A battery latch on a drone turns by hand through 90 degrees. Its screw has to be fully tight, yet the latch must turn with an even drag. This part makes both possible.

- Latch: nylon, 7 mm thick, with a 6.2 mm bore. It lies on a flat nylon face.
- Screw: M4 button head, 16 long, head 7.6 mm across. It goes into a threaded metal insert, 5 mm outside, flush with that face.
- Spring washer: 6.4 x 12 mm, on top of the latch. It is 1.4 mm high when free, and gives 15 N when held at a height of 1.0 mm.
- The latch's finger grips leave 15 mm free round the screw.
- Used outdoors, wet, several times a day.
- 100 a year.

The screw should clamp something solid, and the latch should only feel the spring. So the bush stands on the insert and runs right through the latch. Its body is 8 mm long: 7 for the latch and 1 for the squeezed washer. That length and the latch's thickness set the 15 N, not the screw. The washer is squeezed by only 0.4 mm, so a sintered latch 0.2 mm too thin or too thick makes it 7.5 or 22.5 N. Even 22.5 N, with friction of 0.3 on both faces some 5 mm out, takes under 70 N mm to turn, which is easy by hand.

The foot meets the 5 mm insert on a ring only 0.4 mm wide, or 5.8 mm². So tighten the screw to 0.8 N m, with medium thread locker. It then pulls about 1 kN and presses the ring with 173 MPa; 303 yields at about 240. At 2 N m, usual for a stainless M4, it would be 430 MPa: the foot would crush and the washer be squeezed further.

The body is 6.0 mm in the 6.2 mm bore, free to turn with 0.1 mm a side. A 12 mm flange, 1.5 thick, covers the whole washer and clears the finger grips by 1.5 mm. The 4.2 mm bore passes the M4 screw.

Stainless 303 cuts well and doesn't rust against wet nylon. All diameters share one axis, so it is turned, drilled and parted off in one go. A small taper at the foot helps it into the latch.

The model, in build123d:

```python
"""Latch bush."""

from build123d import *

LATCH_T = 7
SPRING_GAP = 1
LATCH_BUSH_L = LATCH_T + SPRING_GAP


def turned(profile, axis=Axis.Z, mode=Mode.ADD):
    """Revolves (diameter, station) points about z or x."""
    with BuildSketch(Plane.XZ, mode=Mode.PRIVATE) as half:
        Polygon(*[(d / 2, s) if axis == Axis.Z else (s, d / 2) for d, s in profile], align=None)
    revolve(half.sketch.faces(), axis, mode=mode)


LATCH_BUSH = [(5.4, 0), (6, 0.3), (6, LATCH_BUSH_L), (12, LATCH_BUSH_L), (12, LATCH_BUSH_L + 1.5)]


def bored(outside, d):
    """Closes an outer profile with a plain bore."""
    return [*outside, (d, outside[-1][1]), (d, outside[0][1])]


with BuildPart() as p:
    turned(bored(LATCH_BUSH, 4.2))

result = p.part
```
